This part closes a round floor robot from above and behind, and holds its lift-out dust bin. Datum: floor under the centre, nose -x, z up.

- Chassis: tongue of radius 147.6 behind, z 26 to 28.5; six screw pillars with their seats at z 60, at (-104, ±70), (-46, ±68), (96, ±80).
- Bin: x 3 to 66, y ±80 at its floor, z 24; widens 1 degree upward to z 64; corner radii 6 in front, 20 behind.
- Foam gaskets press the bin from below: 16 x 66 at x 15, 14 x 54 at x 59.
- Bin magnets: two, 6 x 3, in the bin's floor at x 34.5, y ±12; two more in this part draw them down against the foam.
- Bin cover: two snap loops 18 wide at x 34.5, out to y ±82.6 and down to z 38.
- Bumper: radius 150, z 26 to 77.5; its ends stop at x -1, slanted 28 degrees, and move back 4.
- Deck panel rests at z 76; its eight screw bosses reach down to z 70, at (-68, ±47), (-68, ±98), (-20, ±120), (78, ±94).
- Keys: 17 x 22 at (-104, 0), 13 x 17 at (-100, ±35), each with a flange 1.5 wide that sinks into the deck. Their strip has two 3 mm pegs at (-88, ±49); their board hangs on two screws at (-102, ±19), its top at z 67.1.
- Lid: 3 mm hinge pins at x -74, y ±72, z 74.3; opens 100 degrees; 6 N at its edge, 188 from the hinge; a 6 x 3 magnet in it at (96, -34) and one more below, in this part, hold it shut.
- Rocker switch (cut-out 13.5 x 8.5) and M8 socket: rear right, z 44.
- 100,000 a year.

One ABS injection moulding joins the rear wall, deck and bin well, so the bin is located from the same piece that the lid hinges on. The wall is 2.2 mm thick and the deck 2.

The well follows the bin with 0.5 mm of play, including the two rounder rear corners, so a bin turned round doesn't enter. Its floor is open over both gaskets, with 0.3 mm around each, so the foam bears on the bin itself.

The wall ends at x = 8 on the bumper's slant: 9 mm from it along x at rest, 5 when pushed. A skirt hangs from the deck to z 64 behind the bumper's rim.

Pockets take the hinge pins. A step beside each one stops the open lid's tail: 6 N x 188 mm over a tail of 19 mm is about 59 N, shared by two steps.

Six bosses reach down to z 60. The switch and socket get flat seats in the curved wall, which a slide forms.

The part in build123d (millimetres):

```python
"""Top shell."""

import math
from build123d import *

SIDES = LEFT, RIGHT = -1, 1
CUT, COMMON = Mode.SUBTRACT, Mode.INTERSECT
HANGING = (Align.CENTER, Align.CENTER, Align.MAX)
WALL, SKIN, THIN = 2, 2.2, 1.6
DRAFT, RIB_DRAFT = 1, 0.6
BOSS_D, PILOT_D, CLEAR_D, PILOT_DEPTH = 5.6, 2.1, 2.9, 7  # thread-forming screws 2.6
LEAD_IN = 0.3
BOARD_T = 1.6
SEAL_GAP = 2
SEAL_W = 3
BODY_R, TOP_Z, RIM_Z, SEAM_Z = 150, 78, 77.5, 26
RIM_IN_R = 138.5
RIM_EDGE = 2.5
GROOVE_Z = 72.8
DECK_Z = TOP_Z - WALL
DECK_R, SKIRT_Z = 133.5, 64
SHELL_END_X = 8
END_SLANT = 28
CASE_SCREWS = [(x, s * y) for x, y in ((-104, 70), (-46, 68), (96, 80)) for s in SIDES]
CASE_JOINT_Z = 60
WIRE_HOOKS_X, WIRE_HOOK_Y, WIRE_HOOK_Z = (8, 34), 119, 68.8  # under the deck, for the leads of switch and socket
LID_OPEN = 100
HINGE_X, HINGE_Z, HINGE_Y, HINGE_D, HINGE_PIN_L = -74, 74.3, 72, 3, 41
NECK_R = 10.15
NECK_T = 4.2
NECK_W = 26
TAIL_L, TAIL_W, TAIL_TIP = 19, 33, (-0.4, 1.4)  # the open lid's stop
LID_RIB_L = 40
LID_RIB_H = 6
FINGER_X, FINGER_R, FINGER_FROM_X, FINGER_Z = 104.5, 19, 109, 72
CATCH_AT, MAGNET_D, MAGNET_T = (96, -34), 6, 3
PANEL_SCREWS = [(x, s * y) for x, y in ((-68, HINGE_Y - 25), (-68, HINGE_Y + 26), (-20, 120), (78, 94)) for s in SIDES]
PANEL_BOSS_Z = 70
STRIP_PEGS, PEG_D = [(-88, s * 49) for s in SIDES], 3
POWER_KEY_AT, POWER_KEY = (-104, 0), (17, 22)
SIDE_KEYS_AT, SIDE_KEY = [(-100, s * 35) for s in SIDES], (13, 17)
KEY_FLANGE = 1.5
KEY_BOARD_Z = 65.5
KEY_SCREWS = [(-102, s * 19) for s in SIDES]
PORT_ANGLE, PORT_Z, SWITCH_SEAT_R, JACK_SEAT_R, JACK_ASIDE, JACK_WALL = 45, 44, 148.7, 147.5, 19, 2.4
SWITCH_CUT_OUT, JACK_HOLE_D = (13.5, 8.5), 8.2  # rocker switch 15 x 10.5; barrel socket 5.5 x 2.1 with an M8 neck
PORT_TOP_Z = 22
DIRT_PORT, CLEAN_PORT = (10, 20, -30, 30), (55, 63, -24, 24)
BIN = (3, 66, -80, 80)
BIN_R = 6
BIN_PLAY = 0.5
BIN_KEY_R = 20  # the two rear corners: turned round, the bin doesn't enter its well
BIN_Z = PORT_TOP_Z + SEAL_GAP
GATE_POCKET_D, GATE_POCKET_DEPTH = 8, 0.8  # in the floor of the well: it takes the stub of the bin's gate
HANDLE_X = 34.5
LOOP_W = 18
LOOP_Z = 38
BIN_MAGNETS, MAGNET_SEAT = [(HANDLE_X, s * 12) for s in SIDES], MAGNET_T + 0.1  # they draw the bin onto its gaskets


def tan(angle):
    return math.tan(math.radians(angle))


def polar(r, angle, about=(0, 0)):
    return about[0] + r * math.cos(math.radians(angle)), about[1] + r * math.sin(math.radians(angle))


def grown(area, by):
    """An area (x0, x1, y0, y1) with a margin all round."""
    return area[0] - by, area[1] + by, area[2] - by, area[3] + by


def around(size, at=(0, 0)):
    return at[0] - size[0] / 2, at[0] + size[0] / 2, at[1] - size[1] / 2, at[1] + size[1] / 2


def both(solid):
    return [solid, solid.mirror(Plane.XZ)]


def rectangle(area, r=0):
    x0, x1, y0, y1 = area
    with BuildSketch() as outline:
        with Locations(((x0 + x1) / 2, (y0 + y1) / 2)):
            RectangleRounded(x1 - x0, y1 - y0, r) if r else Rectangle(x1 - x0, y1 - y0)
    return outline.sketch


def drafted(outline, z0, z1, draft=DRAFT):
    """The outline at z0, extruded to z1 and narrowing on the way."""
    with BuildPart() as prism:
        extrude(outline, abs(z1 - z0), taper=draft)
    return (prism.part if z1 > z0 else prism.part.mirror(Plane.XY)).translate((0, 0, z0))


def pad(area, z0, z1, r=0, draft=DRAFT):
    return drafted(rectangle(area, r), z0, z1, draft)


def flared(area, z0, z1, r=0, draft=DRAFT):
    """The area at z0, widening toward z1."""
    more = abs(z1 - z0) * tan(draft)
    return pad(grown(area, more), z1, z0, r and r + more, draft)


def turned(section, arc=360, facing=0, blends=()):
    """A section of (r, z) points revolved about z; blends: (corner's number, radius)."""
    with BuildPart() as ring:
        with BuildSketch(Plane.XZ) as profile:
            Polygon(*section, align=None)
            for corner, radius in blends:
                fillet(profile.vertices().sort_by_distance((*section[corner], 0))[0], radius)
        revolve(axis=Axis.Z, revolution_arc=arc)
    return ring.part.rotate(Axis.Z, facing - arc / 2)


def post(d, z0, z1, draft=RIB_DRAFT):
    """Diameter d at z0, narrowing toward z1."""
    return turned([(0, z0), (d / 2, z0), (d / 2 - abs(z1 - z0) * tan(draft), z1), (0, z1)])


def boss(tip, root, d=BOSS_D):
    return post(d, tip, root, -RIB_DRAFT)


def bore(d, mouth, end, draft=0):
    """A hole with a lead-in at its mouth."""
    way = math.copysign(1, end - mouth)
    return turned([(0, mouth), (d / 2 + LEAD_IN, mouth), (d / 2, mouth + way * LEAD_IN), (d / 2 - abs(end - mouth) * tan(draft), end), (0, end)])


def pilot(mouth, end):
    """A hole for a thread-forming screw; past the screw's reach it has draft."""
    way, rest = math.copysign(1, end - mouth), abs(end - mouth) - PILOT_DEPTH
    if rest < 1:
        return bore(PILOT_D, mouth, end)
    r = PILOT_D / 2
    return turned([(0, mouth), (r + LEAD_IN, mouth), (r, mouth + way * LEAD_IN), (r, mouth + way * PILOT_DEPTH), (r - rest * tan(RIB_DRAFT), end), (0, end)])


def radial(angle, r, z):
    """A seat on the side wall: z points outward, x up."""
    return Plane((*polar(r, angle), z), x_dir=(0, 0, 1), z_dir=(*polar(1, angle), 0))


SWITCH, JACK = radial(PORT_ANGLE, SWITCH_SEAT_R, PORT_Z).location, radial(PORT_ANGLE, JACK_SEAT_R, PORT_Z).location * Pos(0, JACK_ASIDE)
KEYS = [(POWER_KEY_AT, POWER_KEY), *((at, SIDE_KEY) for at in SIDE_KEYS_AT)]


def wall_r(z):
    return BODY_R - (z - SEAM_Z) * tan(DRAFT)


def wall_layer(outer, inner, facing=180):
    """A layer of the side wall, between two depths under its face."""
    low, high = SEAM_Z - 10, RIM_Z + 10
    return turned([(wall_r(low) - inner, low), (wall_r(low) - outer, low), (wall_r(high) - outer, high), (wall_r(high) - inner, high)], 180, facing)


RIM_SECTION = [(RIM_IN_R + WALL, RIM_Z - SKIN), (wall_r(RIM_Z - SKIN) - SKIN, RIM_Z - SKIN), (BODY_R - SKIN, SEAM_Z), (BODY_R, SEAM_Z), (wall_r(RIM_Z), RIM_Z), (RIM_IN_R, RIM_Z)]
RIM_BLENDS = [(1, 1), (4, RIM_EDGE), (5, 0.8)]


def half_plan(end_x, way):
    """What lies behind (way 1) or ahead of (way -1) the slanted ends at the two gaps."""
    far = BODY_R + 10
    outer_x, inner_x = end_x + 10 * tan(END_SLANT), end_x - 30 * tan(END_SLANT)
    with BuildSketch() as plan:
        Polygon(*[(outer_x, far), (inner_x, far - 40), (inner_x, 40 - far), (outer_x, -far), (way * far, -far), (way * far, far)][::way], align=None)
    return drafted(plan.sketch, SEAM_Z - 1, TOP_Z + 1, RIB_DRAFT)


def bin_plan(more):
    with BuildSketch() as plan:
        add(rectangle(grown(BIN, more)))
        fillet(plan.vertices().group_by(Axis.X)[0], BIN_R + more)
        fillet(plan.vertices().group_by(Axis.X)[-1], BIN_KEY_R + more)
    return plan.sketch


def bin_body(margin, z0, z1):
    """The bin's outline with a margin, widening upward."""
    return drafted(bin_plan(margin + (z1 - BIN_Z) * tan(DRAFT)), z1, z0)


def finger_dish(more=0):
    with BuildSketch() as plan:
        with Locations((FINGER_X, 0)):
            Circle(FINGER_R + more)
        split(bisect_by=Plane.YZ.offset(FINGER_FROM_X - more))
    return drafted(plan.sketch, DECK_Z, FINGER_Z - more, 5)


def shell_pockets(more=0):
    """The pockets that open upward, with a margin."""
    sweep, across_tail = NECK_R + NECK_T + 0.7, (HINGE_Y - TAIL_W / 2 - 0.4, HINGE_Y + TAIL_W / 2 + 0.4)
    # The open lid's tail stands against the step between its own pocket and the neck's.
    tip = Vector(-TAIL_L, TAIL_TIP[0]).rotate(Axis.Z, LID_OPEN)
    step_x = HINGE_X + tip.X + (DECK_Z - HINGE_Z - tip.Y) * tan(RIB_DRAFT)
    cradle = around((HINGE_D + 0.3, HINGE_PIN_L + 1), (HINGE_X, HINGE_Y))
    pockets = [bin_body(BIN_PLAY + more, BIN_Z - min(more, THIN), DECK_Z), finger_dish(more)]
    for area, floor in (((HINGE_X - TAIL_L - 0.7, step_x, *across_tail), HINGE_Z - TAIL_L - 0.7), ((HINGE_X, HINGE_X + sweep + 0.3, *across_tail), HINGE_Z - sweep),
                        ((HINGE_X, HINGE_X + sweep + LID_RIB_L, HINGE_Y - NECK_W / 2, HINGE_Y + NECK_W / 2), DECK_Z - LID_RIB_H - 0.5)):
        pockets += both(pad(grown(area, more), DECK_Z, floor - more, 0.4 + more, RIB_DRAFT))
    pockets += both(pad(grown(cradle, more), DECK_Z, HINGE_Z - HINGE_D / 2 - 0.1 - more, draft=RIB_DRAFT))
    pockets += both(pad(grown((HANDLE_X - LOOP_W / 2 - 1, HANDLE_X + LOOP_W / 2 + 1, BIN[3], BIN[3] + 3.4), more), DECK_Z, LOOP_Z - 1 - more, draft=RIB_DRAFT))
    pockets += [Pos(at) * boss(BIN_Z - MAGNET_SEAT - more, BIN_Z, MAGNET_D + 0.1 + 2 * more) for at in BIN_MAGNETS]
    pockets += [Pos(HANDLE_X, 0) * post(GATE_POCKET_D + 2 * more, BIN_Z, BIN_Z - GATE_POCKET_DEPTH - min(more, THIN), DRAFT)]
    pockets += [Pos(at) * post(BOSS_D + 0.5 + 2 * more, DECK_Z, PANEL_BOSS_Z - more) for at in PANEL_SCREWS]
    return pockets + [Pos(CATCH_AT) * post(MAGNET_D + 4 + 2 * more, DECK_Z, DECK_Z - MAGNET_T - 0.3 - more, DRAFT)]


def hook_windows():
    """They open the deck over the wire hooks, and leave each a foot with a lip."""
    return [pad((x - 3, x + 3, WIRE_HOOK_Y - 3.2, WIRE_HOOK_Y + reach), DECK_Z, WIRE_HOOK_Z + rise) for x in WIRE_HOOKS_X for reach, rise in ((3.2, 0), (5.4, 3.4))]


def switch_opening():
    with BuildPart() as opening:
        add(flared(grown(around(SWITCH_CUT_OUT), 1.3), 0, 3, 1))
        Box(*SWITCH_CUT_OUT, SKIN, align=HANGING)
    return opening.part


def jack_opening():
    with BuildPart() as opening:
        add(boss(0, 3, 11))
        Cylinder(JACK_HOLE_D / 2, JACK_WALL + 0.2, align=HANGING)
    return opening.part


under = DECK_Z - WALL
magnet_z = DECK_Z - MAGNET_T - 0.3
with BuildPart() as nut_land:  # a flat for the socket's nut
    add(Rot(0, 0, PORT_ANGLE) * flared((JACK_SEAT_R - JACK_WALL + 0.1, BODY_R, -JACK_ASIDE - 8, -JACK_ASIDE + 8), PORT_Z - 8, RIM_Z - 1, draft=RIB_DRAFT))
    add(wall_layer(1, 10, 0), mode=COMMON)
with BuildPart() as shell:
    # Rear wall, rim and groove
    add(turned([*RIM_SECTION, (RIM_IN_R - 0.4, GROOVE_Z), (DECK_R - 1, DECK_Z - 0.1), (DECK_R - 1, under - 0.2), (RIM_IN_R - 1, GROOVE_Z - 1.9), (RIM_IN_R + 1.6, GROOVE_Z - 1.9)], 200, blends=RIM_BLENDS))
    add(half_plan(SHELL_END_X, 1), mode=COMMON)
    add(nut_land.part)
    # Deck, with a skirt behind the bumper
    add(turned([(0, under), (DECK_R - 1.9, under), (DECK_R - 1.7, SKIRT_Z), (DECK_R - 0.3, SKIRT_Z), (DECK_R - 0.1, DECK_Z - 0.7), (DECK_R - 1.3, DECK_Z), (0, DECK_Z)]))
    # Screw bosses and wire hooks; bin well, finger recess, hinge pockets and screw cups
    add([*shell_pockets(1.8), *(pad(around((5, 9.6), (x, WIRE_HOOK_Y)), under + 1, WIRE_HOOK_Z - 1.4) for x in WIRE_HOOKS_X)])
    for places, tip in ((CASE_SCREWS, CASE_JOINT_Z), (KEY_SCREWS, KEY_BOARD_Z + BOARD_T)):
        with Locations(*places):
            add(boss(tip, under + 1))
            add(pilot(tip, under + 0.5), mode=CUT)
    with Locations(CATCH_AT):
        add(boss(magnet_z - MAGNET_T - THIN, magnet_z - 1, MAGNET_D + 2 * THIN))
        add(bore(MAGNET_D + 0.1, magnet_z + 0.01, magnet_z - MAGNET_T), mode=CUT)
    add(shell_pockets() + hook_windows(), mode=CUT)
    # Openings for air, keys, pegs, screws, switch and socket
    add([pad(grown(port, SEAL_W + 0.3), BIN_Z, BIN_Z - WALL, 3) for port in (DIRT_PORT, CLEAN_PORT)], mode=CUT)
    add([pad(grown(around(size, at), KEY_FLANGE + 0.4), DECK_Z, under, 3) for at, size in KEYS], mode=CUT)
    with Locations(*STRIP_PEGS):
        add(bore(PEG_D + 0.2, DECK_Z, under), mode=CUT)
    with Locations(*PANEL_SCREWS):
        add(post(CLEAR_D, PANEL_BOSS_Z, PANEL_BOSS_Z - WALL, 0), mode=CUT)
    add([SWITCH * switch_opening(), JACK * jack_opening()], mode=CUT)

result = shell.part
```
